A door in the front wall of a drone's fuel tank lets a hand in to the wing bolts.
- The wall has a round opening of 140 mm, with eight M5 threads evenly spaced on a 164 mm circle. They go right through its 12 mm into the fuel, so their screws are set in polysulphide sealant.
- A flat nitrile gasket, 2 mm thick with a 140 mm bore, lies between wall and door and is squeezed by 0.3 mm.
- The door is on the dry side, and goes in and out through a round window of 240 mm in the bulkhead ahead.
- Fuel surge and vent pressure push it off its seat with 51 kPa.
- Jet fuel on one side, damp air on the other.
- 40 a year.

Pressure tries to lift this door off its gasket, so it needs stiffness between the screws more than strength. A flat disc of 4 mm 6061-T6 is enough: 51 kPa over the 164 mm screw circle bends it to about 27 MPa, a tenth of its yield. The eight screws share 785 N, or about 100 N each.

I make it 184 mm across. That leaves 7 mm of metal outside the 5.5 mm holes and 9 mm of gasket inside them, so an unbroken ring of rubber lies between the opening and the screws. Fuel also reaches the screws from behind, through their open threads, where the gasket can't stop it. The polysulphide on each thread does that, and it must be renewed whenever the door has been off. At 184 mm the door also passes the 240 mm window easily.

Laser cutting makes outline and holes in one go. There is no boss, step or bend, and with evenly spaced holes it fits in any of eight positions.

The model, in build123d:

```python
"""Tank door."""

from build123d import *

DOOR_CIRCLE = 164
DOOR_D = 184
DOOR_T = 4
PUMP_CIRCLE = 156
CLEAR = {3: 3.4, 4: 4.5, 5: 5.5, 6: 6.6, 8: 9, 10: 11, 12: 13, 16: 17.5}
BASE = (Align.CENTER, Align.CENTER, Align.MIN)


def spread(first, last, count):
    return [first + (last - first) * k / (count - 1) for k in range(count)]


DOOR_SEATS, PUMP_SEATS = ([Rot(0, 0, a) * Pos(d / 2, 0, 0) for a in spread(22.5, 337.5, 8)] for d in (DOOR_CIRCLE, PUMP_CIRCLE))
t = DOOR_T
bore = 0

with BuildPart() as disc:
    Cylinder(DOOR_D / 2, t, align=BASE)
    if bore:
        Hole(bore / 2)
    with Locations(*DOOR_SEATS):
        Hole(CLEAR[5] / 2)

result = disc.part
```
